- First-stage rotor of a 40 mm axial fan: 15,800 rpm, about 0.9 m³/min at free flow.
- Turns counter-clockwise seen from the side where air enters.
- Sits on a motor's rotor cup, 19 mm in diameter and 13 mm long, closed towards the incoming air. It must run true on it.
- Runs in a bore that widens from 37.4 mm at the motor's end to 38 mm at the inlet. Wanted tip gap: 0.4 to 0.7 mm.
- Length available from the cup's open rim to the fan's inlet face: 23.7 mm.
- Air to 60 °C, flame class V-0.
- 60,000 a year.

A diameter of 36.6 mm keeps the tip gap at 0.4 mm or more. The hub is 22 mm across, which leaves about 1.2 mm of wall round the cup, and 22 mm long with a rounded nose.

The annulus outside the hub passes 0.015 m³/s at about 21 m/s. At mid-blade, 14.6 mm out, the rotor moves at 24.2 m/s. There the leading edge advances 19.9 mm round for 18 mm along, so it meets air of 24.2 x 18 / 19.9 = 21.9 m/s without incidence.

Five blades each sweep 60° of their 72° share. They never overlap along the axis, so a two-part mould with a straight pull makes the piece, parting along the blades' edges. Measured round the axis, the blades are up to 2 mm thick and thin to 0.9 mm at the trailing edge.

PBT-GF30 V0 stays stiff when warm. Five crush ribs centre the hub on the cup while glue sets; then it is balanced.

CAD program (CadQuery, mm):

```python
"""Inlet impeller."""

from math import cos, radians, sin, tan
import cadquery as cq

GLUE_PLAY = 0.15
CRUSH_R, CRUSH = 0.6, 0.03  # crush ribs centre the impeller on the motor's cup while the glue sets
CUP_D = 19
CUP_L = 13
IMPELLER_D, HUB_D, HUB_WALL, CAMBER = 36.6, 22, 1.4, 0.3
AEROFOIL = [1.2, 1.9, 2, 1.9, 1.8, 1.6, 1.4, 1.2, 0.9]  # a blade's width, from its leading edge to its trailing edge
HUB_SLOPE = tan(radians(1))
INLET = dict(blades=5, length=18, sweep=60, hand=1, hub=22, nose=3.5)


def polar(r, angle):
    return r * cos(radians(angle)), r * sin(radians(angle))


def radial_plane(angle, z=0):
    return cq.Plane(origin=(0, 0, z), xDir=(*polar(1, angle), 0), normal=(0, 0, 1))


def blade_stations(length, sweep, hand, **_):
    """Height, angle and width along a blade, from the hub's rim up. It is flattest and thickest where the air meets it."""
    shares = [k / (len(AEROFOIL) - 1) for k in range(len(AEROFOIL))]
    return [(length * s, hand * sweep * (s - hand * CAMBER * s * (1 - s)), width) for s, width in zip(shares, AEROFOIL[::-hand])]


def under_blade(rotor):
    """The room between a blade and the plane of the hub's rim."""
    stations, sections = blade_stations(**rotor), []
    top_plane = radial_plane(stations[-1][1])
    for z, angle, _ in stations:
        edge = rotor["hand"] * (stations[-1][2] / 2 + 0.05 + (rotor["length"] - z) * HUB_SLOPE)
        end = [top_plane.toWorldCoords((r, edge, z)) for r in (26, 8)]
        start = [cq.Vector(*polar(r, angle), z) for r in (8, 26)]
        sections.append(cq.Wire.makePolygon(start + end, close=True))
    core = cq.Workplane("XY").circle(HUB_D / 2 - 0.7).extrude(rotor["hub"])
    return cq.Workplane(obj=cq.Solid.makeLoft(sections)).cut(core)


def hub_room(rotor):
    seat, top, nose = (CUP_D + GLUE_PLAY) / 2, rotor["hub"] - HUB_WALL, rotor["nose"]
    dome = [(seat - 0.7, CUP_L), (seat - 0.8, top - nose + 1), (seat - nose, top)]
    ribs = (
        cq.Workplane("XY", origin=(0, 0, CUP_L))
        .polarArray(CUP_D / 2 - CRUSH + CRUSH_R, 0, 360, rotor["blades"])
        .circle(CRUSH_R)
        .extrude(1 - CUP_L)
    )
    return (
        cq.Workplane("XZ")
        .polyline([(0, 0), (seat + CUP_L * HUB_SLOPE, 0), (seat, CUP_L), *dome, (0, top)])
        .close()
        .revolve(360, (0, 0), (0, 1))
        .cut(ribs)
    )


rotor = INLET

hub_r, length = HUB_D / 2, rotor["length"]
sections = [
    cq.Workplane(radial_plane(angle, z)).center(hub_r + 3.5, 0).rect(10, width).val()
    for z, angle, width in blade_stations(**rotor)
]
blade = cq.Workplane(obj=cq.Solid.makeLoft(sections)).intersect(
    cq.Workplane("XY").circle(IMPELLER_D / 2).extrude(length + 1, both=True)
)

# under a blade the hub is drafted the other way
pad = cq.Workplane(
    obj=cq.Solid.makeCone(hub_r + 0.05, hub_r + 0.05 + length * HUB_SLOPE, length)
).intersect(under_blade(rotor))

blades = [
    shape.rotate(cq.Vector(0, 0, 0), cq.Vector(0, 0, 1), 360 * k / rotor["blades"])
    for k in range(rotor["blades"])
    for shape in (blade.val(), pad.val())
]
wheel = (
    cq.Workplane(obj=cq.Solid.makeCone(hub_r, hub_r - rotor["hub"] * HUB_SLOPE, rotor["hub"]))
    .faces(">Z")
    .edges()
    .fillet(rotor["nose"] - 0.1)
    .union(cq.Workplane("XY").newObject(blades))
    .cut(hub_room(rotor))
)

result = wheel
```
